- Job: floor and both end walls of the hull of a 245 kg (laden) tracked robot.
- Datum: middle of the underside, x forward, z up.
- Side walls: flat plates 800 long, inner faces at y ±191, top edge at z 188. They close both sides and are cut to this part's outline.
- Front wall: two M10 track-tension studs pass through at y ±178.5, z 62. Each can pull 2,050 N rearward through a nut on the outside. The studs can sit up to 1 mm off their places.
- Rear wall: a stop button with a 22 mm panel thread at y 0, z 105.
- The floor carries a 9 kg battery through jolts of 3 g.
- Rain and mud get in from above and must not collect.
- 50 a year.

Three sides of a box with flat plates on the other two suit one folded sheet. The blank is 3 mm S235, about 1,170 × 382 mm, laser cut and bent twice at an inside radius of 3. Folding leaves no seam along the two lower end corners, so the only corners to weld are those at the side walls.

All holes are cut in the flat. The stud holes are 12 mm for an M10, which gives the studs their 1 mm each way. They lie 12.5 mm from the side walls, so the 2,050 N goes almost straight into the welded corner and doesn't bend the middle of the sheet. The button's hole is 22.3 mm.

Six 8 mm drains sit in two rows, 16 mm in from the side walls, at both ends and the middle. Water leaves whichever way the machine leans.

The part in OpenSCAD (millimetres):

```openscad
// Tub. Floor and both end walls in one fold; its origin is the middle of the underside.

$fn = 96;
eps = 0.01;

HULL_L = 800;
HULL_W = 392;
HEIGHT = 231;
GROUND_CLEARANCE = 40;
SHEET = 3;
BEND_R = 3;
WALL = 5;
RIM_Z = HEIGHT - SHEET;
INNER_X = HULL_L / 2 - SHEET;
INNER_Y = HULL_W / 2 - WALL;
STOP_Z = 145;
SWITCH_D = 22;  // 22 mm panel switch in the rear wall
DRAIN_D = 8;
DRAINS = [for (x = [-375, 0, 375], y = [-175, 175]) [x, y]];  // in the floor
WIDE_CLEAR = 12;  // M10, ISO 273 coarse, where a hole must meet the welded hull
CUT_PLAY = 0.3;  // on the diameter of a laser-cut pilot hole
AXIS_Z = 102;
SIDES = [-1, 1];  // right, left
SLIDE_T = 25;
STUD_Y = INNER_Y - SLIDE_T / 2;

top = RIM_Z - GROUND_CLEARANCE;

// A rectangle from bottom to top, with its two lower corners rounded.
module trough(length, bottom, top, r) {
    hull() {
        for (s = [-1, 1])
            translate([s * (length / 2 - r), bottom + r])
                circle(r);
        translate([-length / 2, top - 1])
            square([length, 1]);
    }
}

// The section of bent sheet.
module folded() {
    difference() {
        trough(HULL_L, 0, top, BEND_R + SHEET);
        trough(2 * INNER_X, SHEET, top + eps, BEND_R);
    }
}

// A cutter through an end wall whose low-x face is at x.
module wall_hole(x, y, z, d) {
    translate([x - eps, y, z])
        rotate([0, 90, 0])
            cylinder(d = d, h = SHEET + 2 * eps);
}

difference() {
    rotate([90, 0, 0])
        linear_extrude(height = 2 * INNER_Y, center = true)
            folded();

    for (p = DRAINS)
        translate([p[0], p[1], -eps])
            cylinder(d = DRAIN_D, h = SHEET + 2 * eps);

    for (s = SIDES)
        wall_hole(INNER_X, s * STUD_Y, AXIS_Z - GROUND_CLEARANCE, WIDE_CLEAR);

    wall_hole(-HULL_L / 2, 0, STOP_Z - GROUND_CLEARANCE, SWITCH_D + CUT_PLAY);
}
```
